This piece joins the parts of a hand-held spray valve and holds its shut-off. Datum: valve axis at the top face; x runs rearward, z up.

- Bonnet: M18 × 1, collar seated at z = 0. Its O-rings need a 19 mm bore down to z = -2.3 and a 15 mm bore around z = -16. Water leaves it between z = -8 and -13.5.
- Spring: 13.5 mm outside, its foot at z = -39.
- Neck: M14 × 1, 16.5 mm long, axis z = -9.5, shoulder at x = -34.
- Handle tube: axis z = -31, front end at x = 16, M18 × 1 female; inner ledge at x = 29, then a 13.4 mm bore for an O-ring seal.
- Lever: pivot at x = -25.5, z = 9 on a 6.4 mm pin; fork gap 11 mm. A flat in the lever, 6.5 mm above the pivot, must stop it 17.5° above its level, squeezed position.
- Hand load 150 N down on the lever, 105 mm behind the pivot; if the stem sticks shut, with the lever bearing on it 22.3 mm behind the pivot, the pivot is pulled up with about 560 N. Water 8.6 bar, 82 °C, 6.2 l/min, at most 0.25% lead.
- 20,000 a year; straight drillings only.

Everything meets here, so one solid piece saves joints under pressure. At 20,000 a year a hot forging in CW617N brass pays. It parts on the middle plane, with 3° of draft, rounded edges and 1.5 mm of stock on the milled top, front and rear faces.

The block is 23 mm wide, which leaves 2.5 mm beside the M18 thread. The chamber is bored 15 mm, then 14 mm for the spring's foot, above a floor 4 mm thick at the middle and about 2 mm at the front, where the underside slopes. An 8 mm drilling through the nipple feeds it at z = -31. A 4.5 mm drilling at z = -11.5 meets the bonnet's outlet and the neck socket; at 6.2 l/min the water there runs at 6.5 m/s.

The lug is milled to 10 mm, 0.5 mm clear of the fork on each side. Its top is milled at 17.5° and forms the lever's stop. The nipple has a shoulder for the tube's ledge and an O-ring groove behind it.

CW617N misses the lead limit; a low-lead grade must replace it before sale.

The model, in FreeCAD:

```python
"""Body."""

import FreeCAD as App
import Part
from FreeCAD import Vector
from math import cos, radians, sin, tan

BONNET_THREAD = NIPPLE_THREAD = (18, 1, 17)  # M18 x 1
NECK_THREAD = (14, 1, 13)  # M14 x 1
GLAND = 1.2
GROOVE_W = 2.1
FRONT, REAR, BOTTOM, CHIN, HEEL = -34, 12, -43, -19.5, -5
BODY_W = 23
BODY_R, CORNER_R, HEEL_R, FORGE_DRAFT, STOCK = 3.5, 4.5, 8, 3, 1.5
NECK_Z, INLET_Z = -9.5, -31
PIVOT_X, PIVOT_Z = -25.5, 9
LUG_BACK, NOSE_X, NOSE_Z, NOSE_R = -19.5, -36.5, 6.5, 3.5
LUG_W, LUG_R, LUG_HOLE = 10, 6.5, 6.5
MOUTH_D, MOUTH_DEPTH, TAP_DEPTH, LEAD_IN = 19, 2.3, 9.5, 0.9
GALLERY_DEPTH, CHAMBER_D, CHAMBER_DEPTH, POCKET_D, POCKET_DEPTH = 14, 15, 37.5, 14, 39
SOCKET_TAP, SOCKET_DEPTH = 18, 20  # for the neck
OUTLET_D, OUTLET_Z, INLET_D = 4.5, -11.5, 8
NIPPLE_GAP, NIPPLE_RELIEF_D = 4, 16.5
NIPPLE_THREAD_L, NIPPLE_STOP, NIPPLE_L = 13.5, 17, 24.5
STOP_D, PILOT_BORE, FIT = 16.8, 13.4, 0.1
COLLAR_D = 26.5
SWING, FREE_PLAY = 13.5, 4  # degrees the lever rises: from squeezed to rest, then on to its stop
STOP_ANGLE = SWING + FREE_PLAY
PILOT_GROOVE = (PILOT_BORE - 2 * GLAND, NIPPLE_STOP + 3.5, NIPPLE_STOP + 3.5 + GROOVE_W)
NIPPLE_GROOVE = (NIPPLE_RELIEF_D, 0, NIPPLE_GAP)
ORIGIN, Y_AXIS, Z_AXIS = Vector(0, 0, 0), Vector(0, 1, 0), Vector(0, 0, 1)


def tip_of(d, z, chamfer):
    """Two corners (diameter, z): the chamfer on an end that looks to +z."""
    return [(d - 2 * chamfer, z), (d, z - chamfer)]


NIPPLE = [*tip_of(PILOT_BORE - FIT, NIPPLE_L, 0.5), (PILOT_BORE - FIT, NIPPLE_STOP), (STOP_D, NIPPLE_STOP),
          *tip_of(NIPPLE_THREAD[0], NIPPLE_THREAD_L, (NIPPLE_THREAD[0] - STOP_D) / 2), (NIPPLE_THREAD[0], 0)]


def spun(corners, bore=0):
    """An outline of (diameter, z) turned about Z."""
    closed = [(bore, corners[0][1]), *corners, (bore, corners[-1][1]), (bore, corners[0][1])]
    profile = Part.makePolygon([Vector(d / 2, 0, z) for d, z in closed])
    return Part.Face(profile).revolve(ORIGIN, Z_AXIS, 360)


def groove(root, z0, z1):
    return spun([(2 * COLLAR_D, z0), (2 * COLLAR_D, z1)], bore=root)


def socket(thread, tapped, drilled):
    """A tapped hole from z = 0 down, with a flat floor."""
    major, _, core = thread
    return spun([(major, 0), (major, -tapped), (core, -tapped), (core, -drilled)])


def section(outline, y, inset):
    """The wire at y of a convex outline of (x, z, corner radius), moved in by inset."""
    points = [Vector(x, y, z) for x, z, _ in outline]
    corners = []
    for i, point in enumerate(points):
        before = (point - points[i - 1]).normalize()
        after = (points[(i + 1) % len(points)] - point).normalize()
        turn = before.getAngle(after)
        inward = (after - before) * (1 / sin(turn))
        corner = point + inward * inset
        if outline[i][2] == 0:
            corners.append([corner])
            continue
        r = outline[i][2] - inset
        centre = corner + inward * r
        reach = r * tan(turn / 2)
        middle = centre + (corner - centre).normalize() * r
        corners.append([corner - before * reach, middle, corner + after * reach])
    edges = []
    for i, corner in enumerate(corners):
        if len(corner) == 3:
            edges.append(Part.Arc(*corner).toShape())
        edges.append(Part.LineSegment(corner[-1], corners[(i + 1) % len(corners)][0]).toShape())
    return Part.Wire(edges)


def drafted(outline, depth, edge):
    """A forged slab about the XZ plane: drafted from the parting, its edges rounded."""
    inset = depth / 2 * tan(radians(FORGE_DRAFT))
    half = Part.makeLoft([section(outline, 0, 0), section(outline, -depth / 2, inset)], True, True)
    end = min(half.Faces, key=lambda face: face.CenterOfMass.y)
    half = half.makeFillet(edge, end.Edges)
    return half.fuse(half.mirror(ORIGIN, Y_AXIS)).removeSplitter()


def body_forging():
    """The body before machining, without its nipple."""
    slope = (CHIN - BOTTOM) / (HEEL - FRONT)
    lug_top = lambda x: (x, PIVOT_Z + (LUG_R + STOCK) / cos(radians(STOP_ANGLE)) + (x - PIVOT_X) * tan(radians(STOP_ANGLE)))
    block = [(FRONT - STOCK, STOCK, CORNER_R), (FRONT - STOCK, CHIN + STOCK * slope, CORNER_R), (HEEL, BOTTOM, HEEL_R),
             (REAR + STOCK, BOTTOM, CORNER_R), (REAR + STOCK, STOCK, CORNER_R)]
    lug = [(NOSE_X, -BODY_R, 0), (LUG_BACK + STOCK, -BODY_R, 0),
           (*lug_top(LUG_BACK + STOCK), LUG_R + STOCK), (*lug_top(NOSE_X), NOSE_R)]
    return drafted(block, BODY_W, BODY_R).fuse(drafted(lug, LUG_W + 2 * STOCK, STOCK)).removeSplitter()


body = body_forging()

# top face, milled round the lug
lug_space = Part.makeBox(50, LUG_W, 20, Vector(LUG_BACK - 50, -LUG_W / 2, 0))
body = body.cut(Part.makeBox(100, 100, 20, Vector(-50, -50, 0)).cut(lug_space))

# front face, under the stop nose
body = body.cut(Part.makeBox(10, 50, 50, Vector(FRONT - 10, -25, NOSE_Z - 50)))

# the lug's top, milled as the lever's stop
body = body.cut(
    Part.makeBox(4 * LUG_R, BODY_W, LUG_R, Vector(-2 * LUG_R, -BODY_W / 2, LUG_R))
    .rotated(ORIGIN, Y_AXIS, -STOP_ANGLE)
    .translated(Vector(PIVOT_X, 0, PIVOT_Z))
)

# rear face and nipple
body = body.cut(Part.makeBox(10, 50, 100, Vector(REAR, -25, INLET_Z - 50)))
nipple = spun(NIPPLE).cut(groove(*PILOT_GROOVE)).cut(groove(*NIPPLE_GROOVE))
body = body.fuse(nipple.rotated(ORIGIN, Y_AXIS, 90).translated(Vector(REAR, 0, INLET_Z))).removeSplitter()

# valve chamber
body = body.cut(socket(BONNET_THREAD, TAP_DEPTH, GALLERY_DEPTH))
for d, z in (MOUTH_D, 0), (CHAMBER_D, -GALLERY_DEPTH):  # lead-ins for the O-rings
    body = body.cut(spun([(d + LEAD_IN, z), (d, z - LEAD_IN / 2 / tan(radians(30)))]))
for d, depth in (MOUTH_D, MOUTH_DEPTH), (CHAMBER_D, CHAMBER_DEPTH), (POCKET_D, POCKET_DEPTH):
    body = body.cut(Part.makeCylinder(d / 2, depth, Vector(0, 0, -depth)))

# neck socket
body = body.cut(
    socket(NECK_THREAD, SOCKET_TAP, SOCKET_DEPTH)
    .rotated(ORIGIN, Y_AXIS, -90)
    .translated(Vector(FRONT, 0, NECK_Z))
)

for d, z, to in (OUTLET_D, OUTLET_Z, FRONT), (INLET_D, INLET_Z, REAR + NIPPLE_L):  # waterways
    body = body.cut(Part.makeCylinder(d / 2, abs(to), Vector(0, 0, z), Vector(to, 0, 0)))

# pivot hole
body = body.cut(Part.makeCylinder(LUG_HOLE / 2, 2 * LUG_W, Vector(PIVOT_X, -LUG_W, PIVOT_Z), Y_AXIS))

result = body.removeSplitter()
Part.show(result)
```
